A vacuum pump's water-cooled motor hangs on its front. Design the housing. Positions are from the shaft, seen from the front; depths are from the mounting face.

- Pump: M6 threads 36 mm right, 36 up and down; and 59 left, 49 up and down.
- Stator ring: reaches a depth of 63 mm. It seals on 88 mm diameter at depth 9.5 and on 86 at 55, with water between. Its leads need 7 mm beyond it.
- Torque: 3.2 N m, through a level 4 mm pin on the left, at depth 60.8, 4 down.
- Water: 7 bar. G1/8 hose tails on the left: inlet at depth 30, 63 up; outlet at depth 63, 69 down.
- Leads: through a PTFE tube, 7 × 5 mm, pressed into the wall, to a gland in a 50 × 53 mm lid, 79 left, centred at depth 49, 5.5 up. Leaking water must not reach them.
- Earth: M5, in front.
- Room: 74 up, 85 down, 75 right, 80 deep.
- 1,500 a year.

Water jacket, terminal box and mounting belong in one piece here, since every joint between them could leak. At 1,500 a year a gravity die pays, and it gives denser walls than pressure casting. A356 is cast with 2° of draft and 2 mm of stock on the joint faces, then milled.

The bore steps from 88 to 86 mm at a depth of 49 mm, so the inner seal doesn't scrape over the water holes. Beyond the stator's shoulder the cavity runs on to 70 mm for the leads, and leaves a 4 mm front wall.

Water enters the jacket at the top and parts round the stator. The hole that leads it down is drilled from the top face, and an R1/8 taper plug, 8 mm long, must close its mouth flush. A sloping 6 mm hole, drilled through the open bore, takes it from the bottom, beneath the inner seal, to the outlet. Whatever passes that seal drips from a 4 mm weep hole, well below the leads. The lead hole opens 1.1 mm into the bore beside the ring's end, where some of this water runs down; the tube in it, 1 mm thick, is the sill that keeps it out of the terminal box.

On the right, two screws run through the whole depth. On the left, 10 mm ears take short ones, so the body needn't be that wide throughout. Four cored pockets keep the corners from becoming thick lumps that shrink and turn porous.

The model, in FreeCAD:

```python
"""Motor housing. Origin on the drive shaft, in the flange face; the bright end face looks along -y."""

import math
import FreeCAD as App
import Part
from FreeCAD import Vector

CASE_W = 230
SIDE = CASE_W / 2
DIE_DRAFT = 2
DIE_STOCK = 2
SEAT_STOCK = 1.5
CAST_R = 3
SEAT_D, LEAD_IN = {6: 12, 8: 16}, 1  # seats under screw heads, and the chamfer on a bore
PUMP_Y = 156
END_T = 34  # thickness of the pump's end plate
PIN_D = 4
FRONT_COVER_T = 22
TERMINAL_TAP = (3, 8)
EARTH_TAP = (5, 9)
MOTOR_FACE_Y = 26
MOTOR_Y = PUMP_Y - END_T - FRONT_COVER_T
MOTOR_L = MOTOR_Y - MOTOR_FACE_Y
MOTOR_LEFT, MOTOR_RIGHT, MOTOR_LOW, MOTOR_TOP = -50, 60, -78, 72
TERMINAL_X = -79
TERMINAL_Z = (-21, 32)
TERMINAL_L = 50
TERMINAL_MID = (TERMINAL_L / 2 - MOTOR_L, sum(TERMINAL_Z) / 2)
TERMINAL_SCREWS = [(TERMINAL_MID[0] + y, TERMINAL_MID[1] + z) for y in (-17, 17) for z in (-22, 22)]
MOTOR_EARTH, MOTOR_SPARE_HOLES = (-33, 50.5), [(-43, -59), (-30.5, -59)]
MOTOR_BOLTS, MOTOR_EARS, MOTOR_EAR_T = [(36, z) for z in (-36, 36)], [(-59, z) for z in (-49, 49)], 10
MOTOR_WATER_OUT = (-63, -69)  # y, z
MOTOR_WATER_IN = (-30, 63)
MOTOR_PORT, PORT_SEAT_D = MOTOR_LEFT + 1, 17  # spot faces of the hose tails
JACKET_D, JACKET_L, CAN_FLANGE = 88, 61.5, 1.5
JACKET_END_D, JACKET_STEP, JACKET_LEAD = 86, 49, 1.7  # the bore steps down, so that the inner seal passes the water holes untouched
WEEP_D, WEEP_AT, WEEP_TOP = 4, (12, -CAN_FLANGE - JACKET_L), -33  # what passes that seal drips out below the leads
CORE_D = 78
TERMINAL_FLOOR = MOTOR_LEFT - 2
STATOR_PIN = (2.2 - CAN_FLANGE - JACKET_L, -4)
LEAD_X = -27
LEAD_HOLE, LEAD_AT = 6.8, (8.7 - MOTOR_L, TERMINAL_MID[1])
GALLERY_D = 7
PIPE_D, PIPE_PITCH, PIPE_DEPTH = 9.728, 0.907, 9.5  # G1/8 and R1/8
X, Y, Z = Vector(1, 0, 0), Vector(0, 1, 0), Vector(0, 0, 1)
PITCH = {3: 0.5, 4: 0.7, 5: 0.8, 6: 1, 8: 1.25, 10: 1.5, PIPE_D: PIPE_PITCH}
CLEAR = {3: 3.4, 4: 4.5, 5: 5.5, 6: 6.6, 8: 9}
COUNTERBORE = (11, 6.5)  # for M6
DRILL_POINT, JIG_POINT = (math.tan(math.radians(90 - angle / 2)) for angle in (140, 118))


def at(point, way):
    """A place whose z runs along way, and whose x runs along x, or along y if way is x."""
    across = Y if abs(way.x) > 0.99 else X
    return App.Placement(Vector(point), App.Rotation(across, way.cross(across), way, "ZXY"))


def slope(degrees):
    return math.tan(math.radians(degrees))


def corner(before, point, after, radius):
    """Start, middle and end of the arc that rounds a corner."""
    a, b = (before - point).normalize(), (after - point).normalize()
    half = a.getAngle(b) / 2
    reach = radius / math.tan(half)
    return point + a * reach, point + (a + b).normalize() * (radius / math.sin(half) - radius), point + b * reach


def outline(points, height=0):
    """A closed wire through (u, v, corner radius)."""
    corners = [Vector(u, v, height) for u, v, r in points]
    arcs = [corner(corners[k - 1], p, corners[(k + 1) % len(corners)], points[k][2]) for k, p in enumerate(corners)]
    edges = []
    for k, arc in enumerate(arcs):
        edges.append(Part.Arc(*arc).toShape())
        onward = arcs[(k + 1) % len(arcs)][0]
        if (onward - arc[2]).Length > 1e-6:
            edges.append(Part.LineSegment(arc[2], onward).toShape())
    return Part.Wire(edges)


def inset(points, by):
    """Moves a counter-clockwise outline inward, and its corner radii with it."""
    moved = []
    for k, (u, v, r) in enumerate(points):
        before, after = points[k - 1], points[(k + 1) % len(points)]
        a = Vector(u - before[0], v - before[1], 0).normalize()
        b = Vector(after[0] - u, after[1] - v, 0).normalize()
        p = Vector(u, v, 0) + (Z.cross(a) + Z.cross(b)) * (by / (1 + a.dot(b)))
        moved.append((p.x, p.y, r - by if a.cross(b).z > 0 else r + by))
    return moved


def rect(u0, u1, v0, v1, r):
    return [(u0, v0, r), (u1, v0, r), (u1, v1, r), (u0, v1, r)]


def round_nose(body, height, radius):
    """Fillets the edges at the far end."""
    return body.makeFillet(radius, [e for e in body.Edges if e.CenterOfMass.z > height - 0.01])


def drafted(points, start, way, long, nose=0):
    """Extrudes an outline, narrowing by the draft angle; nose rounds the far end's edges."""
    body = Part.makeLoft([outline(points), outline(inset(points, long * slope(DIE_DRAFT)), long)], True, True)
    if nose:
        body = round_nose(body, long, nose)
    body.Placement = at(start, way)
    return body


def seat(m, x, z, start, end):
    """A seat for a screw head, open toward -x."""
    r = SEAT_D[m] / 2
    body = Part.Face(outline(rect(x - 3 * r, x + r, z - r, z + r, r))).extrude(Z * (start - end))
    body.Placement = at((0, start, 0), -Y)
    return body


def hole(d, depth, point, way):
    body = Part.makeCylinder(d / 2, depth)
    body.Placement = at(point, way)
    return body


def drill(d, depth, point, way, tip=DRILL_POINT):
    """A blind hole that ends in the drill's point."""
    body = Part.makeCylinder(d / 2, depth).fuse(Part.makeCone(d / 2, 0, d / 2 * tip, Vector(0, 0, depth)))
    body.Placement = at(point, way)
    return body


def tap_drill(m):
    return round(m - PITCH[m], 1)


def tap(m, depth, point, way):
    """A blind tapped hole: the thread at its major diameter, the core hole three pitches deeper."""
    return drill(tap_drill(m), depth + 3 * PITCH[m], point, way).fuse(hole(m, depth, point, way))


def lead_in(d, point, way, long=LEAD_IN):
    body = Part.makeCone(d / 2 + long * slope(30), d / 2, long)
    body.Placement = at(point, way)
    return body


def blend(body, feature, radius=CAST_R):
    """Joins a feature to the body and fillets the inside corners between them."""
    joined = body.fuse(feature).removeSplitter()
    seam = []
    for edge in joined.Edges:
        middle = Part.Vertex(edge.valueAt((edge.FirstParameter + edge.LastParameter) / 2))
        if all(middle.distToShape(shape.Shells[0])[0] < 1e-3 for shape in (body, feature)):
            seam.append(edge)
    return joined.makeFillet(radius, seam)


def cut_all(body, tools):
    for tool in tools:
        body = body.cut(tool)
    return body


TERMINAL_ROOM = (4 - MOTOR_L, TERMINAL_L - 5 - MOTOR_L, TERMINAL_Z[0] + 9, TERMINAL_Z[1] - 9)
DRAIN_D, DRAIN_MOUTH, DRAIN_END = 6, Vector(0, MOTOR_WATER_IN[0], -JACKET_D / 2), Vector(0, *MOTOR_WATER_OUT)  # drilled through the open bore


def motor_housing_casting():
    face, back, (low, high), top, lid = -MOTOR_L - DIE_STOCK, DIE_STOCK, TERMINAL_Z, MOTOR_TOP + DIE_STOCK, TERMINAL_X - DIE_STOCK
    end_face = [(MOTOR_LEFT, MOTOR_LOW, 1), (MOTOR_RIGHT, MOTOR_LOW, 60), (MOTOR_RIGHT, top, 25), (MOTOR_LEFT, top, 3), (MOTOR_LEFT, high, 6), (lid, high, 1), (lid, low, 1),
                (-59, low, 6), (-57.5, -30, 15), (MOTOR_LEFT, -45.5, 10)]
    corners = [[(-47, -75, 6), (-9, -75, 6), (-9, -60, 6), (-47, -22, 6)], [(9, -77, 6), (52, -49, 6), (9, -49, 6)],
               [(9, 48, 6), (57, 45, 6), (57, 67, 15), (9, 67, 6)], [(-47, 55, 6), (-47, 22, 6), (-14, 55, 6)]]
    flange = Vector(0, back, 0)
    casting = drafted(inset(end_face, -(MOTOR_L + back) * slope(DIE_DRAFT)), flange, -Y, back - face)
    # the ears, and what is cored from the flange and from the side
    ears = drafted(rect(-67, 0, -57, 57, 7), flange, -Y, back + MOTOR_EAR_T + SEAT_STOCK, nose=1)
    casting = blend(casting, ears)
    core_r, core_l = (JACKET_D - 2 * DIE_STOCK - 1) / 2, back + MOTOR_L - 4
    core = round_nose(Part.makeCone(core_r, core_r - core_l * slope(DIE_DRAFT), core_l), core_l, CAST_R)
    core.Placement = at(flange, -Y)
    cores = [core]
    for pocket in corners:
        cores.append(drafted(pocket, flange, -Y, back + 54, CAST_R))
    cores.append(drafted(rect(TERMINAL_X + 5, MOTOR_LEFT, low + 3, high - 3, 6), flange, -Y, back - TERMINAL_ROOM[1] - 7, CAST_R))
    cores.append(drafted(rect(*TERMINAL_ROOM, 5), Vector(lid - 3, 0, 0), X, TERMINAL_FLOOR - lid + 3, CAST_R))
    return cut_all(casting, cores)


def gallery(mouth, way, depth):
    """A drilled waterway with a G1/8 mouth."""
    return [drill(GALLERY_D, depth, mouth, way), tap(PIPE_D, PIPE_DEPTH, mouth, way)]


face, drain = -MOTOR_L, DRAIN_END - DRAIN_MOUTH
housing = motor_housing_casting()
housing = housing.common(Part.makeBox(SIDE - TERMINAL_X, MOTOR_L, MOTOR_TOP + SIDE, Vector(TERMINAL_X, face, -SIDE)))
tools = [tap(*EARTH_TAP, (x, face, z), Y) for x, z in (MOTOR_EARTH, *MOTOR_SPARE_HOLES)]
# bore, weep hole, lead hole and fixings
tools.append(hole(JACKET_END_D, CAN_FLANGE + JACKET_L, (0, 0, 0), -Y))
tools.append(hole(JACKET_D, JACKET_STEP, (0, 0, 0), -Y))
tools.append(lead_in(JACKET_D, (0, 0, 0), -Y))
tools.append(lead_in(JACKET_END_D, (0, -JACKET_STEP, 0), -Y, JACKET_LEAD))
tools.append(drill(WEEP_D, WEEP_TOP + SIDE, (*WEEP_AT, -SIDE), Z, JIG_POINT))
tools.append(hole(LEAD_HOLE, LEAD_X - TERMINAL_X, (TERMINAL_X, *LEAD_AT), X))
tools.append(hole(PIN_D, -TERMINAL_X, (TERMINAL_X, *STATOR_PIN), X))
tools += [tap(*TERMINAL_TAP, (TERMINAL_X, y, z), X) for y, z in TERMINAL_SCREWS]
tools += [hole(CLEAR[6], MOTOR_L, (x, 0, z), -Y) for x, z in MOTOR_BOLTS + MOTOR_EARS]
tools += [hole(COUNTERBORE[0], COUNTERBORE[1], (x, face, z), Y) for x, z in MOTOR_BOLTS]
tools += [seat(6, x, z, -MOTOR_EAR_T, face) for x, z in MOTOR_EARS]
# water comes in at the top, runs both ways round the sleeve and leaves at the lower left
for y, z in (MOTOR_WATER_IN, MOTOR_WATER_OUT):
    tools.append(hole(PORT_SEAT_D, MOTOR_PORT - TERMINAL_X, (TERMINAL_X, y, z), X))
    tools += gallery((MOTOR_PORT, y, z), X, GALLERY_D / 2 - MOTOR_PORT)
tools += gallery((0, MOTOR_WATER_IN[0], MOTOR_TOP), -Z, MOTOR_TOP - CORE_D / 2)
tools.append(drill(DRAIN_D, drain.Length + GALLERY_D, DRAIN_MOUTH - drain * (GALLERY_D / drain.Length), drain))

result = cut_all(housing, tools).removeSplitter()
Part.show(result)
```
